The housing of a bench fixture has an upper and a lower plate, 55 mm apart, and needs a post at each corner to join them and hold the wall panels; 240 are needed a year, and left and right corners are mirror images. Measured from the housing's sharp outer corner, an M5 screw enters 10 mm deep from each plate, 9.5 mm from the side face and 11 mm from the end face; the lower plate's corners have a 12 mm radius. A 4 mm end panel lies 9 mm behind the end face and stops 14.25 mm from the side face, while a 6 mm side panel lies flush with the side face up to 20.25 mm from the end face, its inner 3 mm tongue running on to 17.25 mm; both slide in lengthwise, their thickness varies, and dedicated tooling for the whole fixture is limited to 1,500 euros.

Left and right corners need mirrored grooves, but one shape can serve both if it works either way up. The section is therefore constant over the 55 mm, with an M5 thread at the same place in each end. A post turned over suits the next corner.

A year's posts take 240 × 0.055 = 13 m of bar, too little to spend the tooling money on an extrusion die. They are milled from 20 x 20 mm 6061 bar and powder coated.

Both grooves are 3 mm deep, which gives a section of 17 x 20 mm round the panels' edges. They are 4.5 and 3.5 mm wide, 0.5 mm more than the panel and the tongue, to take the sheets' tolerance. They run right through, so the panels can slide in from an open end. The threads are 12 mm deep, 2 mm more than the screws reach, and 2 mm of metal remains between thread and end panel groove. The outer corner follows the lower plate's 12 mm radius.

The part in CadQuery (millimetres):

```python
"""Post. The housing's corner lies on the z axis, the post toward -x and -y of it."""

import cadquery as cq

G18 = 9.73  # G1/8 pipe thread, ISO 228
PITCH = {1.6: 0.35, 3: 0.5, 4: 0.7, 5: 0.8, 6: 1, G18: 0.907}
TAP_DRILL = {1.6: 1.25, 3: 2.5, 4: 3.3, 5: 4.2, 6: 5, G18: 8.8}
WIDTH = 160
BASE_L = 200
WALL_H = 55
BASE_R = 12
COVER_X = 70.5
COVER_Y = 89
POST_W, POST_L, POST_THREAD = 17, 20, 12
GROOVE, PLAY = 3, 0.5  # panel grooves in the posts; the play takes the sheets' tolerance
END_T, RECESS, SIDE_T, SIDE_LIP = 4, 9, 6, 3


def tapped(d, depth):
    """The room of a blind tapped hole, from z = 0 downward."""
    drill = cq.Workplane("XY").circle(TAP_DRILL[d] / 2).extrude(-(depth + 1.6 * PITCH[d]))
    return cq.Workplane("XY").circle(d / 2).extrude(-depth).union(drill)


post = (
    cq.Workplane("XY")
    .moveTo(-POST_W, -POST_L)
    .rect(POST_W, POST_L, centered=False)
    .extrude(WALL_H / 2, both=True)
    .edges("|Z and >X and >Y")
    .fillet(BASE_R)
)
grooves = (
    cq.Workplane("XY")
    .moveTo(-POST_W, -RECESS - END_T - PLAY)
    .rect(GROOVE, END_T + PLAY, centered=False)
    .moveTo(-SIDE_T - PLAY, -POST_L)
    .rect(SIDE_T - SIDE_LIP + PLAY, GROOVE, centered=False)
    .extrude(WALL_H / 2, both=True)
)
hole = tapped(5, POST_THREAD).translate((COVER_X - WIDTH / 2, COVER_Y - BASE_L / 2, WALL_H / 2))
post = post.cut(grooves).cut(hole).cut(hole.mirror("XY"))

result = post
```
